Two of these, 6.4 mm apart, form the landing leg of a 1.2 kg drone, and 8,000 are needed a year. With the hinge as zero and angles anticlockwise from the line to the roller axle, the plate is pressed on a 5.55 mm bush at the hinge, takes a 4.46 mm axle at 109.6 mm, and a 2 mm drive pin at 5.3 mm and 155°; an M2 screw with a spacer ties the pair together near the axle. When the leg is down, a fixed 3.5 mm round bar at 9.8 mm and −108° must stop it. When it is folded, another such bar stands at 9.8 mm and 38°, and must stay clear. A hard landing puts 8.8 N on the foot, 33 mm to one side of the hinge.

A flat plate can combine leg, lever and stop, so I rout it from 1.5 mm phenolic laminate, 10 mm wide.

The leg follows an arc of 330 mm radius. A straight one of this width would overlap the folded position's bar by 0.8 mm; the arc passes it with about 0.4 mm to spare. A horn beside the hinge meets the other bar when the leg is down, and a small lobe holds the drive pin with 1 mm of wall.

Two slots 3.5 mm wide lighten the plate and leave strips of 3.25 mm. In its own plane it stays below 10 MPa on landing.

Sideways is the weak direction: I estimate that the pair sways at about 9 N, which leaves no margin over 8.8 N and needs a drop test.

The hinge hole is 5.5 mm for the press fit, the axle's 4.5 mm for bonding, and the pin's is reamed to 2 mm. Two further 2 mm holes lie along the leg.

The model, in build123d:

```python
"""Leg plate, with the hinge at the origin.

Angles here count from +X; the line to the roller axle lies at 177.6 degrees.
"""

import math
from build123d import *

M2_CLEAR = 2.2
PLATE = 1.5
TUBE = 10
FACE = TUBE / 2
SKIN = FACE + PLATE
STANDOFF_D = 3.5
SMALL_HOLE = 2
HINGE_U, HINGE_W = 145.5, 12.5
SWING = 105
SPACER_U = 8
SPACER_W = FACE + STANDOFF_D / 2 + 0.1
SPIGOT_HOLE = 5.5
TYRE_D = 21
AXLE_HOLE = 4.5
AXLE_U, AXLE_W = 36, SKIN + TYRE_D / 2
LEG_WIDE = 10
LEG_ARC = 330
LEG_SLOTS, LEG_SLOT = [(14, 43), (59, 91.5)], 3.5  # along the arc from the hinge
LEG_HOLES, FOOT_AT = (8, 51.5), 98.3
HORN_LEAN, HORN_TIP, HORN_ROOT = 12, 0.8, (-4, 5.5)
LEVER = 5.3
LEVER_ANGLE = -27
DOWEL_D = 2
LOBE_R = 2


def polar(radius, angle, centre=(0, 0)):
    return (centre[0] + radius * math.cos(math.radians(angle)), centre[1] + radius * math.sin(math.radians(angle)))


def bearing(start, end):
    return math.degrees(math.atan2(end[1] - start[1], end[0] - start[0]))


def turned(point, angle):
    return (*polar(math.hypot(*point[:2]), bearing((0, 0), point) + angle), *point[2:])


AXLE = (AXLE_U - HINGE_U, AXLE_W - HINGE_W)
LEG_LONG = math.hypot(*AXLE)
LEG_CENTRE = polar(LEG_ARC, bearing((0, 0), AXLE) + math.degrees(math.acos(LEG_LONG / 2 / LEG_ARC)))
LEG_RUN = 2 * LEG_ARC * math.asin(LEG_LONG / 2 / LEG_ARC)


def on_leg(run):
    return polar(LEG_ARC, bearing(LEG_CENTRE, (0, 0)) + math.degrees(run / LEG_ARC), LEG_CENTRE)


def belt(circles):
    """A sketch stretched anticlockwise round circles (x, y, radius)."""
    pairs = list(zip(circles, circles[1:] + circles[:1]))
    normals = [bearing(a, b) - math.degrees(math.acos((a[2] - b[2]) / math.dist(a[:2], b[:2]))) for a, b in pairs]
    with BuildSketch() as sketch:
        with BuildLine():
            for (a, b), leave, arrive in zip(pairs, normals, normals[1:] + normals[:1]):
                Line(polar(a[2], leave, a), polar(b[2], leave, b))
                CenterArc(b[:2], b[2], leave, (arrive - leave) % 360)
        make_face()
    return sketch.sketch


stop = turned((SPACER_U, SPACER_W - HINGE_W), SWING)  # the fixed bar, as the lowered leg meets it
touch = polar(-STANDOFF_D / 2, HORN_LEAN, stop)
tip = polar(-HORN_TIP, HORN_LEAN, polar(0.8, HORN_LEAN + 90, touch))
foot = polar(-HORN_TIP, HORN_LEAN, polar(-7, HORN_LEAN + 90, touch))
horn = belt([(*foot, HORN_TIP), (*tip, HORN_TIP), (HORN_ROOT[0], HORN_ROOT[1] - 2 * HORN_TIP, HORN_TIP)])
lobe = belt([(0, 0, LEG_WIDE / 2 - 0.5), (*polar(LEVER, LEVER_ANGLE), LOBE_R)])
arcs = [Edge.make_three_point_arc(on_leg(a), on_leg((a + b) / 2), on_leg(b)) for a, b in [(0, LEG_RUN), *LEG_SLOTS]]
with BuildPart() as plate:
    with BuildSketch():
        SlotArc(arcs[0], LEG_WIDE)
        add([horn, lobe])
        for arc in arcs[1:]:
            SlotArc(arc, LEG_SLOT, mode=Mode.SUBTRACT)
    extrude(amount=PLATE)
    for points, diameter in (([(0, 0)], SPIGOT_HOLE), ([AXLE], AXLE_HOLE), ([on_leg(FOOT_AT)], M2_CLEAR), (map(on_leg, LEG_HOLES), SMALL_HOLE)):
        with Locations(*points):
            Hole(diameter / 2)
    with Locations(polar(LEVER, LEVER_ANGLE)):  # reamed for the drive pin
        Hole(DOWEL_D / 2)

result = plate.part
```
